Design the right side wall of a tracked robot's hull; 100 are needed a year, for use in rain and mud. Measured from the middle axle's centre, the floor's top lies 50.3 mm below, the deck's underside 115.7 above, and the end panels' inner faces 354 behind and 285 ahead, with 1 mm for a gasket at deck and panels. The wall holds the fixed 20 mm middle axle, and a bearing housing with a 56 mm spigot and four M6 on a 74 circle, 258.5 behind. The front axle, 20 mm, sits 258.5 ahead. It goes in from the front with its 28 mm rings on, and shifts 6 back and 12.5 forward to tension the track; a spacer's 69 mm flange is then clamped round it on the wall's outer face. Its jack block is held by two M6, 192 and 210 ahead, and takes 1,200 N. Deck and panels are held by M5 threads 12 mm in from the outer face: the deck's lie 295 and 120 behind, 55 and 230 ahead, and each panel's 22.3 below and 87.7 above. The floor is held by M5 threads 14 in, 325 and 130 behind, 65 and 255 ahead.

The wall has to carry three axles and offer a screwed edge on all four sides. One bent sheet does both without welding: 5052 aluminium, 3 mm thick, laser-cut, bent and powder coated.

The flanges are 26 deep. With 3 mm of sheet and a 4 mm inside radius the bend ends 7 mm in. A rivet nut's 10 mm head on the 12 mm line begins at 7, so it just sits flat, with nothing to spare. Its 7 mm hole begins only 1.5 from the bend, and the floor nut's 6.4 mm hole 3.8 from it; cut to size in the flat sheet, both would be pulled oval. So these twelve holes are laser-cut at 4 mm, which begins 3 and 5 from the bend, and drilled to size after bending; the drill takes off 1.5 and 1.2 all round, and with it any pull. The flanges stop 9 mm short of each corner, so that neighbouring bends don't meet; a foam block 12 mm square and 30 long is glued into each gap and plugs it.

The front axle gets a slot 20.3 wide that runs out through the front edge, and the front flange is cut away 28.4 high there. The axle can then slide in complete. Two foam blocks, 4 mm high and reaching 8 in from the outer face, are glued in above and below it and close the mouth; the rings sit deeper, and pass behind them. The spacer's 69 mm flange covers the slot from outside over the axle's whole shift. The jack block's pull of 1,200 N on two M6 screws gives 1,200 / (2 x 6 x 3) = 33 MPa in the holes. The housing's opening is 56.3, which leaves the spigot 0.3 of play.

The model, in CadQuery, is of the finished pan, with the twelve flange holes at full size; the foam blocks are parts of their own:

```python
"""Right side pan. x = 0 is its outer face; y runs forward from the middle axle, and z up from the ground, 144.3 below that axle's centre."""

import math
import cadquery as cq

CLEAR = {3: 3.4, 4: 4.5, 5: 5.5, 6: 6.6, 8: 9}  # ISO 273 clearance holes
CLINCH_HOLE = {4: 5.4, 5: 6.4, 6: 8.7}
RIVET_NUT = {4: (6, 9, 8.7, 4.5), 5: (7, 10, 9.8, 5.5)}  # hole, head, length behind the head once set, thread
LINK_PITCH, LINK_TURN, RUN_LINKS = 47, 20, 12  # turn at each pin round an end wheel; links in each straight run
KNUCKLE_R = 6
STUD_H = 5
LINK_R = LINK_PITCH / 2 / math.tan(math.radians(LINK_TURN / 2))  # axle to the middle of a link
AXLE_Z = LINK_R + KNUCKLE_R + STUD_H
FRONT_Y = (RUN_LINKS - 1) * LINK_PITCH / 2
MID_Y, REAR_Y = 0, -FRONT_Y
HOUSING = (149, [(56, 170), (88, 180), (56, 212)])
HOUSING_PCD = 74
SLACKEN = 6
FORK_W = 20.3
FORK_MOUTH = 28.4
JACK_BLOCK_SCREWS = [(-66.5, 0), (-48.5, 0)]
HULL_X, HULL_REAR, HULL_FRONT, HULL_T = 183, -357, 288, 3
FLOOR_Z = 91
FLOOR_T = 3
DECK_Z = 260
FLOOR_TOP = FLOOR_Z + FLOOR_T
PAN_REAR = HULL_REAR + HULL_T
PAN_FRONT = HULL_FRONT - HULL_T
PAN_FLANGE, PAN_RELIEF, HULL_R, SEAM_X = 26, 9, 4, 171  # the panels' screws stand clear of the bends
SEAL_GAP = 1
PAN_TOP = DECK_Z - SEAL_GAP
PAN_ENDS = (PAN_REAR + SEAL_GAP, PAN_FRONT - SEAL_GAP)
PANEL_Z = (122, 232)
FLOOR_SCREW_X, FLOOR_SCREW_Y, DECK_SCREW_Y = 169, (-325, -130, 65, 255), (-295, -120, 55, 230)


def channel(plane, x0, x1, tip, t, r):
    """The section of a bent U by its outside sizes, with its back on the plane's x axis."""
    outer = r + t
    return (
        plane.moveTo(x0, tip)
        .lineTo(x0, -outer)
        .tangentArcPoint((outer, outer))
        .lineTo(x1 - outer, 0)
        .tangentArcPoint((outer, -outer))
        .lineTo(x1, tip)
        .lineTo(x1 - t, tip)
        .lineTo(x1 - t, -outer)
        .tangentArcPoint((-r, r))
        .lineTo(x0 + outer, -t)
        .tangentArcPoint((-r, -r))
        .lineTo(x0 + t, tip)
        .close()
    )


rear, front = PAN_ENDS
floor_and_deck = channel(
    cq.Workplane("ZX", origin=(0, rear + PAN_RELIEF, 0)), FLOOR_TOP, PAN_TOP, -PAN_FLANGE, HULL_T, HULL_R
).extrude(front - rear - 2 * PAN_RELIEF)
ends = channel(
    cq.Workplane("YX", origin=(0, 0, PAN_TOP - PAN_RELIEF)), rear, front, -PAN_FLANGE, HULL_T, HULL_R
).extrude(PAN_TOP - FLOOR_TOP - 2 * PAN_RELIEF)
pan = floor_and_deck.union(ends)

pan = (
    pan.copyWorkplane(cq.Workplane("YZ", origin=(0, REAR_Y, AXLE_Z)))
    .moveTo(0, 0)
    .hole(HOUSING[1][-1][0] + 0.3)
    .polarArray(HOUSING_PCD / 2, 45, 360, 4)
    .hole(CLEAR[6])
)

slot_start, slot_end = FRONT_Y - SLACKEN, HULL_FRONT
pan = (
    pan.copyWorkplane(cq.Workplane("YZ", origin=(0, 0, AXLE_Z)))
    .pushPoints([(MID_Y, 0)])
    .hole(FORK_W)
    .pushPoints([(FRONT_Y + y, z) for y, z in JACK_BLOCK_SCREWS])
    .hole(CLEAR[6])
    .pushPoints([((slot_start + slot_end) / 2, 0)])
    .slot2D(slot_end - slot_start + FORK_W, FORK_W)
    .cutBlind(-PAN_FLANGE)
    .pushPoints([(front - PAN_RELIEF / 2, 0)])
    .rect(PAN_RELIEF, FORK_MOUTH)
    .cutBlind(-PAN_FLANGE)
)

x = SEAM_X - HULL_X  # the flanges' holes are laser-cut at 4, and drilled to size after bending
pan = (
    pan.copyWorkplane(cq.Workplane("XY", origin=(0, 0, PAN_TOP)))
    .pushPoints([(x, y) for y in DECK_SCREW_Y])
    .hole(RIVET_NUT[5][0], HULL_T)
    .copyWorkplane(cq.Workplane("XY", origin=(0, 0, FLOOR_TOP + HULL_T)))
    .pushPoints([(FLOOR_SCREW_X - HULL_X, y) for y in FLOOR_SCREW_Y])
    .hole(CLINCH_HOLE[5], HULL_T)
    .copyWorkplane(cq.Workplane("XZ", origin=(0, rear, 0)))
    .pushPoints([(x, z) for z in PANEL_Z])
    .hole(RIVET_NUT[5][0])
)

result = pan
```
